The lid of a vacuum machine turns on this part. Take the hinge axis as datum, with the lid shut. The lid's flat top lies 15.5 mm above the axis and its rear edge 23 mm in front. Four M6 screws hold the part at x = ±35 and ±105 mm, 57 mm in front of the axis, and an M8 stud passes through at x = 0, 60 mm in front. An 8 mm shaft runs in two flanged bushes, 10 mm outside with 3 mm long bodies; their flanges lie against this part's outer faces, 240 mm apart. A gas spring loads each bearing with up to 250 N, and the vacuum relieves it in every pack, about 180,000 times. A fixed bracket stands 11 mm in front of the axis, cut away from x = 96.4 to 121.4 mm on each side; as the lid opens 48 degrees, at least 12 mm must remain between it and the part's rear edge, for fingers. It is wiped with wet cloths. Make 2,000 a year.

I make this from one piece of 3 mm 304 stainless, laser cut and folded; 3 mm also matches the bushes' bodies. A flat plate lies on the lid, and an ear folds down at each side to the shaft.

Between the lid's rear edge and the ears the plate is unsupported. I fold its rear edge down as a 190 mm wide flange, which gives that strip depth against bending. The flange's inner face is 16 mm behind the axis, and at full opening its lower edge still stays 14 mm from the bracket.

The load repeats, so a crack would start at an inner corner: in the relief between ear and plate, or where the rear flange begins. Each relief is 8 mm wide with a full round end, and lies 10 to 18 mm in front of the axis, clear of the lid. I estimate a stress range of about 150 MPa there, to be proved by a cycling test. The two corners where the flange begins, at x = ±95 mm, bear the same load. Each ear's 250 N acts 23.5 mm outside them, which makes 5.9 Nm; if the 20 mm wide strip carries it alone, that is 196 MPa, and a sharp corner would multiply it. So I give both corners a 2 mm radius, which just fits between the strip's edge and the start of the fold, and the cycling test must watch them too. Tumbling takes the burrs off the cut edges.

CAD program (FreeCAD, mm):

```python
"""Hinge leaf. Origin: the middle of the hinge axis."""

import FreeCAD as App
import Part
from FreeCAD import Vector

CLEAR = {3: 3.4, 4: 4.5, 5: 5.5, 6: 6.6, 8: 9}
DECK_Z = 310
LID_GAP = 3.5
LID_FACED = 22
LID_SCREWS = (-105, -35, 35, 105)
LID_SCREW_Y = 497
LID_Z = DECK_Z + LID_GAP
HINGE_Y, HINGE_Z, HINGE_T, HINGE_R = 554, 320, 3, 4
LEAF_W, LEAF_FRONT, LEAF_EAR, LEAF_EAR_R = 240, 481, 20, 6
LEAF_RELIEF = 8  # its end is round, since the gas spring loads the ears and the vacuum unloads them in every cycle
APRON_W, APRON_Y, APRON_DROP = 190, 16, 10  # the leaf's rear flange stays a finger's width off the fixed bracket
APRON_ROOT_R = 2  # the corners where the flange begins see the same cycles; the radius ends where the fold starts
BUSH_D = 10
CLEVIS_Y = 494

X, Y, Z = Vector(1, 0, 0), Vector(0, 1, 0), Vector(0, 0, 1)


def edges_along(shape, axis, where):
    """Straight edges along the axis whose middle passes the test."""
    return [
        e for e in shape.Edges
        if isinstance(e.Curve, Part.Line)
        and abs(e.Curve.Direction.dot(axis)) > 0.999
        and where(e.CenterOfMass)
    ]


under = LID_Z + LID_FACED - HINGE_Z  # underside of the leaf's plate

# cross strip with an ear bent down at each end
ears = Part.makeBox(
    LEAF_W, LEAF_EAR, LEAF_EAR / 2 + under + HINGE_T,
    Vector(-LEAF_W / 2, -LEAF_EAR / 2, -LEAF_EAR / 2),
)
ears = ears.makeFillet(HINGE_R + HINGE_T, edges_along(ears, Y, lambda c: c.z > 0))
ears_inside = Part.makeBox(
    LEAF_W - 2 * HINGE_T, LEAF_EAR, LEAF_EAR / 2 + under,
    Vector(-LEAF_W / 2 + HINGE_T, -LEAF_EAR / 2, -LEAF_EAR / 2),
)
ears_inside = ears_inside.makeFillet(HINGE_R, edges_along(ears_inside, Y, lambda c: c.z > 0))
ears = ears.cut(ears_inside)
ears = ears.makeFillet(LEAF_EAR_R, edges_along(ears, X, lambda c: c.z < 0))

# rear flange
apron = Part.makeBox(
    APRON_W, APRON_Y + HINGE_T, APRON_DROP + under + HINGE_T,
    Vector(-APRON_W / 2, 0, -APRON_DROP),
)
apron = apron.makeFillet(
    HINGE_R + HINGE_T, edges_along(apron, X, lambda c: c.y > APRON_Y / 2 and c.z > 0)
)
apron_inside = Part.makeBox(
    APRON_W, APRON_Y, APRON_DROP + under, Vector(-APRON_W / 2, 0, -APRON_DROP)
)
apron_inside = apron_inside.makeFillet(
    HINGE_R, edges_along(apron_inside, X, lambda c: c.y > APRON_Y / 2 and c.z > 0)
)
apron = apron.cut(apron_inside)

# flat between the strip's edge and the fold, with a radius in each corner
root_x, root_y = APRON_W / 2, LEAF_EAR / 2
root_mid = APRON_ROOT_R * (1 - 0.5 ** 0.5)  # the arc's middle, from the sharp corner
p1 = Vector(-root_x - APRON_ROOT_R, root_y, under)
p2 = Vector(-root_x, root_y + APRON_ROOT_R, under)
p3 = Vector(root_x, root_y + APRON_ROOT_R, under)
p4 = Vector(root_x + APRON_ROOT_R, root_y, under)
root_wire = Part.Wire([
    Part.Arc(p1, Vector(-root_x - root_mid, root_y + root_mid, under), p2).toShape(),
    Part.LineSegment(p2, p3).toShape(),
    Part.Arc(p3, Vector(root_x + root_mid, root_y + root_mid, under), p4).toShape(),
    Part.LineSegment(p4, p1).toShape(),
])
apron_root = Part.Face(root_wire).extrude(Vector(0, 0, HINGE_T))

# plate with bend reliefs, lid screw holes and the clevis hole
plate_l = HINGE_Y - LEAF_FRONT - LEAF_EAR / 2
plate = Part.makeBox(
    LEAF_W, plate_l, HINGE_T, Vector(-LEAF_W / 2, -LEAF_EAR / 2 - plate_l, under)
)
plate = plate.makeFillet(5, edges_along(plate, Z, lambda c: c.y < -LEAF_EAR))

relief_x, relief_r = HINGE_T + HINGE_R, LEAF_RELIEF / 2
p1 = Vector(-relief_x, -relief_r, 0)
p2 = Vector(relief_x, -relief_r, 0)
p3 = Vector(relief_x, relief_r, 0)
p4 = Vector(-relief_x, relief_r, 0)
relief_wire = Part.Wire([
    Part.LineSegment(p1, p2).toShape(),
    Part.Arc(p2, Vector(relief_x + relief_r, 0, 0), p3).toShape(),
    Part.LineSegment(p3, p4).toShape(),
    Part.Arc(p4, Vector(-relief_x - relief_r, 0, 0), p1).toShape(),
])
relief = Part.Face(relief_wire).extrude(Vector(0, 0, HINGE_T + 2))
for s in (-1, 1):
    plate = plate.cut(
        relief.translated(Vector(s * LEAF_W / 2, -(LEAF_EAR + LEAF_RELIEF) / 2, under - 1))
    )
for x in LID_SCREWS:
    plate = plate.cut(
        Part.makeCylinder(CLEAR[6] / 2, HINGE_T + 2, Vector(x, LID_SCREW_Y - HINGE_Y, under - 1))
    )
plate = plate.cut(
    Part.makeCylinder(CLEAR[8] / 2, HINGE_T + 2, Vector(0, CLEVIS_Y - HINGE_Y, under - 1))
)

bush = Part.makeCylinder(BUSH_D / 2, LEAF_W + 2, Vector(-LEAF_W / 2 - 1, 0, 0), X)

result = ears.fuse(apron).fuse(apron_root).fuse(plate).cut(bush).removeSplitter()
Part.show(result)
```
